This small gear passes 0.10 N m, the stall load, from one wheel of a servo gearbox to the next. It turns on a fixed, hardened 1.5 mm pin, greased.

Heights start at its lower end, which rests on a plastic post. A brass wheel with a 4.0 mm bore and a 1.7 mm web must sit on it from 0.1 to 1.8 mm and turn with it. The driven wheel spans 2.35 to 5.35 mm: 34 teeth, module 0.4, 20°, shift +0.14, with its axis 9.0 mm away. The reduction is 3.4:1. A fixed bush faces the top end at 5.7 mm; leave about 0.25 mm of end float.

Our shop cannot harden steel. Yearly need: 100,000.

A 3.4:1 step against 34 teeth means ten teeth here. At 2 mm pitch radius they carry 0.10 / 0.002 = 50 N, so I use 42CrMo4 bought tempered, which we can still turn and hob.

Ten teeth would be undercut; a shift of +0.4 all but removes that, and with the wheel's shift it opens the centres from 8.8 to 9.0 mm. The root circle is 3.32 mm, leaving 0.9 mm of steel round the bore.

The same teeth run the full 5.45 mm. Over the lowest 1.8 mm they are turned down to a 4.03 mm stub. Its ridges bite into the 4.0 mm bore like a knurl, and the tooth ends give the wheel a shoulder. The stub stands 0.1 mm proud, so steel rubs on the post.

The bore is 1.52 mm, a running fit on the pin, with a lead-in at each end.

The part in CadQuery (millimetres):

```python
"""Second pinion."""

import math
import cadquery as cq

END_FLOAT = 0.25  # for all that is shut in between two mouldings
FACE_GAP = END_FLOAT + 0.3  # between the faces of gears that overlap
MEDIUM = 0.4
PRESSURE_ANGLE = 20
SECOND_PINION = dict(module=MEDIUM, teeth=10, shift=0.4)
PIN_D = 1.5
GEAR_PLAY = 0.02
TOP_BUSH_Z = 36.0  # underside of the bush above the gear, from the floor under the servo; the part itself starts at z = 0
STUB_PRESS = 0.03
STUB_PROUD = 0.1
GEAR_LEAD = 0.2
SECOND_STUB_D = 4.0
CUP_WEB = 1.7
THIRD_WHEEL_T = 3.0
PINION_TOP = TOP_BUSH_Z - END_FLOAT
THIRD_WHEEL_Z = PINION_TOP - STUB_PROUD - THIRD_WHEEL_T
TOWER_POST_Z = THIRD_WHEEL_Z - FACE_GAP - CUP_WEB - STUB_PROUD
SECOND_PINION_L = PINION_TOP - TOWER_POST_Z


def tip_d(module, teeth, shift=0.0):
    return module * (teeth + 2 + 2 * shift)


def root_d(module, teeth, shift=0.0):
    return module * (teeth - 2.5 + 2 * shift)


def gear_outline(module, teeth, shift=0.0):
    """Involute teeth, the first centred on +x."""
    alpha = math.radians(PRESSURE_ANGLE)
    base = module * teeth / 2 * math.cos(alpha)
    root, tip = root_d(module, teeth, shift) / 2, tip_d(module, teeth, shift) / 2
    at_base = module * (math.pi / 2 + 2 * shift * math.tan(alpha)) / (module * teeth) + math.tan(alpha) - alpha

    def half(r):
        roll = math.acos(min(base / r, 1))
        return at_base - math.tan(roll) + roll

    def point(r, angle):
        return r * math.cos(angle), r * math.sin(angle)

    pitch = 2 * math.pi / teeth
    radii = [base + (tip - base) * (k / 4) ** 1.5 for k in range(5)]
    outline = cq.Workplane("XY").moveTo(*point(root, -at_base))
    for k in range(teeth):
        mid = k * pitch
        outline = (
            outline
            # radial below the base circle, involute above it
            .lineTo(*point(base, mid - at_base))
            .spline([point(r, mid - half(r)) for r in radii[1:]], includeCurrent=True)
            .threePointArc(point(tip, mid), point(tip, mid + half(tip)))
            .spline([point(r, mid + half(r)) for r in radii[-2::-1]], includeCurrent=True)
            .lineTo(*point(root, mid + at_base))
            .threePointArc(point(root, mid + pitch / 2), point(root, mid + pitch - at_base))
        )
    return outline.close()


def turned(profile):
    """A half section, as (diameter, height) corners, revolved about z."""
    return (
        cq.Workplane("XZ")
        .polyline([(d / 2, z) for d, z in profile])
        .close()
        .revolve(360, (0, 0, 0), (0, 1, 0))
    )


def tooth_lead(tip, z):
    """What the chamfer takes off the upper ends of teeth."""
    return turned([(tip - 2 * GEAR_LEAD, z), (tip + 1, z), (tip + 1, z - GEAR_LEAD - 0.5)])


gear = SECOND_PINION
length = SECOND_PINION_L
stub_d = SECOND_STUB_D
stub_l = CUP_WEB + STUB_PROUD

stub, tip, bore = stub_d + STUB_PRESS, tip_d(**gear), PIN_D + GEAR_PLAY

result = (
    gear_outline(**gear)
    .extrude(length)
    .cut(turned([(stub - 2 * GEAR_LEAD, 0), (stub, GEAR_LEAD), (stub, stub_l), (tip + 1, stub_l), (tip + 1, 0)]))
    .cut(tooth_lead(tip, length))
    .cut(turned([(0, 0), (bore + 2 * GEAR_LEAD, 0), (bore, GEAR_LEAD), (bore, length - GEAR_LEAD), (bore + 2 * GEAR_LEAD, length), (0, length)]))
)
```
